Outside the rear panel of a laboratory sampler, a small holder presents the sample line's bulkhead union, so that a leak drips outside the housing. The union stands upright 17 mm behind the panel; it has an M10 x 1 thread, a flange that rests on top and a 16 mm nut, 5 mm high, below, and it sees only finger-tight fittings and the weight of a thin tube. With the panel's face and the union's seat as datum, the panel offers M3 threads 9 mm to each side and 18 mm down; a pump's flange begins 21 mm to one side, drips may be dilute acid, and 250 are needed each year.

One face on the panel and one shelf for the union make an angle with a single bend. The load is trivial, so corrosion picks the material: 304 sheet, 1.9 mm thick, laser-cut, bent and passivated. Plated steel would rely on a coating that the union's nut scratches.

The bracket is 28 mm wide, which leaves about 7 mm to the pump's flange. The shelf reaches 28 mm out, so there is metal all round the 10.2 mm hole at 17 mm.

The leg hangs 24 mm down from the shelf. Its two screws sit 18 mm below the seat and 9 mm to each side, where a driver reaches them from behind before the tubes are connected.

CAD program (OpenSCAD, mm):

```openscad
// Union bracket.

$fn = 96;

BOTH = [-1, 1];
CLEAR_M3 = 3.4;
SHEET = 1.9;
UNION_AT = [-85, 17, 70];
UNION_D = 10;
UNION_BRACKET = 28;
UNION_LEG = 24;
UNION_SCREW_X = 9;
UNION_SCREW_Z = -18;

eps = 0.01;

// Points of an arc about centre c, from angle a to angle b.
function arc(c, r, a, b, steps = $fn / 4) =
    [for (i = [0 : steps]) let (w = a + (b - a) * i / steps) c + r * [cos(w), sin(w)]];

// A hole down from the current place.
module hole(d, depth) {
    translate([0, 0, -depth - eps])
        cylinder(d = d, h = depth + 2 * eps);
}

// Section of sheet t thick, bent at inner radius t, with a leg down and an arm out from the corner.
module folded(t, leg, arm) {
    bend = [2 * t, -2 * t];
    polygon(concat(
        [[0, -leg]],
        arc(bend, 2 * t, 180, 90),
        [[arm, 0], [arm, -t]],
        arc(bend, t, 90, 180),
        [[t, -leg]]
    ));
}

module bracket() {
    difference() {
        translate([-UNION_BRACKET / 2, 0, 0])
            rotate([90, 0, 90])
                linear_extrude(height = UNION_BRACKET)
                    folded(SHEET, UNION_LEG, UNION_BRACKET);

        translate([0, UNION_AT[1], 0])
            hole(UNION_D + 0.2, SHEET);

        for (s = BOTH)
            translate([s * UNION_SCREW_X, SHEET, UNION_SCREW_Z])
                rotate([-90, 0, 0])
                    hole(CLEAR_M3, SHEET);
    }
}

bracket();
```
